Please design the housing of a working headlamp for a model submarine. It points ahead and must stay dry inside at 2 m.

It holds a 3 mm LED (3.8 mm across its flange, 5.2 mm tall, legs cut to 4 mm) behind a clear disc 6 mm across and 1 mm thick. Two 0.8 mm leads leave at the back and enter the bow, whose face lies 17 mm behind the bracket.

The bracket is an upright 1.5 mm wire that crosses the lamp's axis and carries it. Take that crossing as the datum. Above it, the bracket's other leg runs aft; its underside is 4.2 mm over the axis. Ahead of the wire, the frame's underside is 5.7 mm over the axis.

Each boat has two, so 240 a year. It should look like a lamp.

Everything here is round about one axis, so the lamp is turned from free-cutting brass, which also resists pool water.

The body is 5.5 mm across and clears the bracket's leg above it by about 1.5 mm. The head flares to 7.5 mm for the disc's 6.2 mm recess, which gives the lamp its look and leaves a 0.65 mm rim.

The bore steps down from the front. It is 4 mm for the LED, then 3.4 mm where the bracket crosses. There the 1.5 mm wire leaves 0.95 mm on each side, enough for one 0.8 mm lead. The LED's bare legs, 2.54 mm apart, clear the brass by only 0.16 mm and could short on it, so each leg and its soldered joint gets a turn of 0.06 mm polyimide tape before the LED goes in. Where its ends lap, the tape is 0.12 mm thick and still fits. The last 8.6 mm are 3 mm wide, to be filled with potting round the leads. The tail tapers to 3.8 mm and ends 9.9 mm behind the bracket, 7 mm clear of the bow.

A 1.6 mm cross hole takes the wire through both walls, with a thin glue line that also seals it.

The model, in build123d:

```python
"""Bow lamp. The glued lens seals its front, and the potting its tail.

z runs forward along the lamp's axis, and -x is up. The origin lies 2.9 mm behind the bracket's crossing.
"""

from build123d import *

GLUE = 0.1  # bond line
FRAME_WIRE = 1.5
LAMP_D = 7.5
LAMP_L = 14
LAMP_BODY_D = 5.5
LAMP_TAIL = (3.8, 7)  # diameter at the tip of the taper that the leads are potted in, and how far the tip lies behind the lamp's origin
LENS_D, LENS_T = 6, 1
BRACKET_Z = 2.9
LED_H = 5.2
POTTING_D = 3
LAMP_ROOMS = [(4, LAMP_L - LENS_T - LED_H), (3.4, 1.6), (POTTING_D, -LAMP_TAIL[1])]  # diameter and floor of the bores for the LED, its legs, which each get a turn of polyimide tape, and its leads
AFT = Rot(0, -90, 0)


def half_section(outside, inside=()):
    """The section of a turned piece about z. Both outlines are (diameter, z) and rise in z; without an inside it is solid."""
    inside = inside or [(0, outside[0][1]), (0, outside[-1][1])]
    with BuildSketch(Plane.XZ) as section:
        Polygon(*[(d / 2, z) for d, z in [*outside, *inside[::-1]]], align=None)
    return section.sketch


LAMP_OUTLINE = [(LAMP_TAIL[0], -LAMP_TAIL[1]), (LAMP_BODY_D, 1.5), (LAMP_BODY_D, LAMP_L - 5), (LAMP_D, LAMP_L - 3), (LAMP_D, LAMP_L)]
BRACKET_SEAT = Pos(-LAMP_BODY_D / 2, 0, BRACKET_Z) * AFT

with BuildPart() as lamp:
    revolve(half_section(LAMP_OUTLINE), Axis.Z)
    with Locations((0, 0, LAMP_L)):
        Hole(LENS_D / 2 + GLUE, LENS_T)
        for d, floor in LAMP_ROOMS:
            Hole(d / 2, LAMP_L - floor)
    with Locations(BRACKET_SEAT):
        Hole(FRAME_WIRE / 2 + GLUE / 2, LAMP_BODY_D)

result = lamp.part
```
